Two driven wheels move a 150 g toy over classroom tables at 0.15 m/s or more, with their axles turning at 100 rpm. Each is pushed by hand onto a 2 mm hardened steel axle, knurled to 2.1 mm over its last 6 mm, whose end stands 33.5 mm from the toy's middle; the wheel must stay between 25 and 45 mm from that middle, at most 50 mm in diameter, and must keep the toy's lowest point, 15.2 mm below the axle, off the table. It carries 0.7 N, may see 39 mN m when a child holds it still, and is made 100,000 times a year.

The toy's lowest point asks for a radius over 15.2 mm. A 35 mm wheel leaves 2.3 mm under it and runs at π × 35 × 100 / 60 = 183 mm/s.

Polypropylene is cheap to mould and stretches over the knurl without cracking. The bore is 1.92 mm and blind, 7.5 mm deep, so the axle's end stops on its floor and sets the wheel's place: the inner face lies 26 mm from the toy's middle. A cone at the mouth leads the axle in.

The tread is 11 mm wide and crowned, with 2° of slope to each side, so the mould parts at the crown. The outer side is dished to a 1.6 mm web, with five 1.3 mm spokes round a 5.5 mm hub. The rim would be 7 mm thick, so twenty pockets core it down to the web. They line up with 2.2 mm gaps over the shoulder, which leave twenty lugs. Bare polypropylene grips poorly; that is the price of a one-piece wheel.

The model, in build123d:

```python
"""Wheel. Z = 0 is its inner face, 26 mm from the toy's middle, and +Z points outward along the axle."""

from math import radians, tan
from build123d import *

BASED = (Align.CENTER, Align.CENTER, Align.MIN)
DRAFT = 1
FINE_DRAFT = 0.5
ROD_D = 2
SOFT_GRIP = 1.92
KNURL_L = 6  # the axle's fine straight knurl, raised to 2.1, bites the last 6 mm of the bore
WHEEL_D, WHEEL_W, WHEEL_WEB, WHEEL_CROWN = 35, 11, 1.6, 6.5
WHEEL_DISH_D, WHEEL_HUB_D, WHEEL_HUB_L, WHEEL_SPOKES = 21, 5.5, 9, 5
LUGS, LUG_GAP, LUG_DEPTH = 20, 2.2, 1.3
WHEEL_POCKET = (12, 14.8)
WHEEL_BORE_L = 7.5  # blind, so that the axle's ends set the track


def boss(diameter, start, end, draft=FINE_DRAFT):
    """A drafted round along Z, of this diameter at start."""
    with BuildPart(mode=Mode.PRIVATE) as round_:
        with BuildSketch(Plane.XZ):
            Polygon((0, start), (diameter / 2, start), (diameter / 2 - lean(abs(end - start), draft), end), (0, end), align=None)
        revolve(axis=Axis.Z)
    return round_.part


def lean(height, draft=FINE_DRAFT):
    return height * tan(radians(draft))


r, dish, slope = WHEEL_D / 2, WHEEL_DISH_D / 2, tan(radians(2))
pocket_in, pocket_out = WHEEL_POCKET
with BuildPart() as wheel:
    # Flat inner face, crowned tread, dished outer side
    with BuildSketch(Plane.XZ) as section:
        Polygon((0, 0), (r - WHEEL_CROWN * slope, 0), (r, WHEEL_CROWN), (r - (WHEEL_W - WHEEL_CROWN) * slope, WHEEL_W),
                (dish, WHEEL_W), (dish - 0.2, WHEEL_WEB), (0, WHEEL_WEB), align=None)
        fillet(section.vertices().filter_by(lambda v: v.X > dish + 1 and v.Y in (0, WHEEL_W)), 1.4)
    revolve(axis=Axis.Z)
    # Hub and spokes
    add(boss(WHEEL_HUB_D, WHEEL_WEB, WHEEL_HUB_L, DRAFT))
    with BuildSketch(Plane.XY.offset(WHEEL_WEB)):
        with PolarLocations(dish / 2 + 1, WHEEL_SPOKES):
            Rectangle(dish - 1.2, 1.3)
    extrude(amount=WHEEL_HUB_L - WHEEL_WEB - 1.5, taper=DRAFT)
    Cylinder(SOFT_GRIP / 2, WHEEL_BORE_L, align=BASED, mode=Mode.SUBTRACT)
    add(boss(ROD_D + 0.45, 0, WHEEL_BORE_L - KNURL_L, 9), mode=Mode.SUBTRACT)  # leads the axle in
    # Gaps between the lugs: across the side wall, over the shoulder, and cored down to the web
    for middle, length, depth in (((dish + r) / 2, r - dish + 2, LUG_DEPTH), (r, 2 * LUG_DEPTH, WHEEL_W - WHEEL_CROWN),
                                  ((pocket_in + pocket_out) / 2, pocket_out - pocket_in, WHEEL_W - WHEEL_WEB)):
        with BuildSketch(Plane.XY.offset(WHEEL_W)):
            with PolarLocations(middle, LUGS, 180 / LUGS):
                Rectangle(length, LUG_GAP)
        extrude(amount=-depth, taper=DRAFT, mode=Mode.SUBTRACT)

result = wheel.part
```
